A small electric pusher in a robot hand needs the part that a gear turns and that moves a nut along its axis. Measured from the gear's outer face, the gear occupies 0 to 1.8 mm (bore 2.5 mm, with a flat 0.95 mm from the axis), a plate with a 3 mm plain bore 2.1 to 3.1 mm, and two thrust ball bearings, 3 x 8 x 3.5 mm, share the next 8.03 mm, one for each direction; a 4 x 8 mm shim beyond them, nominally 0.3 mm thick and picked for each pusher, sets that room. The nut, M2 x 0.4 and 6.1 mm long, moves its near end from 11.4 to 22.0 mm; when it is home, the 2.8 mm hollow beyond it is closed at 28.4 mm. Peak load is 273 N with 51 N mm of torque, the greased thread (friction 0.12) must hold without power, and 12,000 are needed a year.

The part carries thrust both ways, so I put a collar 6.5 mm across and 1 mm thick between the two bearings; that leaves 0.03 mm of end play. A 2.97 mm journal runs in the plate and centres the bearings. The gear sits on a 2.46 mm seat against a shoulder, driven by a flat.

The M2 thread's lead angle is 4.2 degrees against a friction angle of 7.9, so it holds without power. It ends at 28.1 mm, which keeps about 6 mm in the nut at full stroke and still clears the closed hollow.

The weakest place is the 1.5 mm thread relief: 273 N give 154 MPa and 51 N mm give 77 MPa of shear, about 200 MPa together. 42CrMo4 bar tempered to 30 HRC takes that easily. The screw is turned from both ends and threaded, the flat is milled, the journal ground, and the whole blackened.

CAD program (CadQuery, mm):

```python
"""Lead screw, along Z. The gear's outer face lies at z = 8, so heights here are the brief's plus 8 mm."""

import cadquery as cq

LEAD_IN = 0.3
CASE_Z = 11.1
GEAR_Z, GEAR_W, GEAR_BORE, GEAR_FLAT = 8, 1.8, 2.5, 0.95
THRUST = (3, 8, 3.5)
COLLAR_D, COLLAR_Z = 6.5, (CASE_Z + THRUST[2], CASE_Z + THRUST[2] + 1)
THRUST_END = COLLAR_Z[1] + THRUST[2]
LEAD_D, SCREW_END, LEAD_RELIEF = 2, 36.1, (THRUST_END, THRUST_END + 0.8, 1.5)


def spun(points):
    """A round piece, from the (diameter, z) of its half section."""
    return cq.Workplane("XZ").polyline([(d / 2, z) for d, z in points]).close().revolve(360, (0, 0), (0, 1))


SEAT_D, JOURNAL_D, SEAT_END = GEAR_BORE - 0.04, THRUST[0] - 0.03, GEAR_Z + GEAR_W
LEAD_SCREW = [
    (SEAT_D - 0.4, GEAR_Z), (SEAT_D, GEAR_Z + 0.2), (SEAT_D, SEAT_END), (JOURNAL_D, SEAT_END), (JOURNAL_D, COLLAR_Z[0]), (COLLAR_D, COLLAR_Z[0]),
    (COLLAR_D, COLLAR_Z[1]), (JOURNAL_D, COLLAR_Z[1]), (JOURNAL_D, THRUST_END - 0.5), (LEAD_D, THRUST_END),
    (LEAD_RELIEF[2], LEAD_RELIEF[0]), (LEAD_RELIEF[2], LEAD_RELIEF[1]), (LEAD_D, LEAD_RELIEF[1]),
    (LEAD_D, SCREW_END - LEAD_IN), (LEAD_D - 2 * LEAD_IN, SCREW_END),
]

screw = spun([(0, GEAR_Z), *LEAD_SCREW, (0, SCREW_END)])

# the flat drives the gear
flat = cq.Workplane("XY").box(2, 4, SEAT_END, centered=(False, True, False)).translate((GEAR_FLAT - 0.02, 0, 0))

result = screw.cut(flat)
```
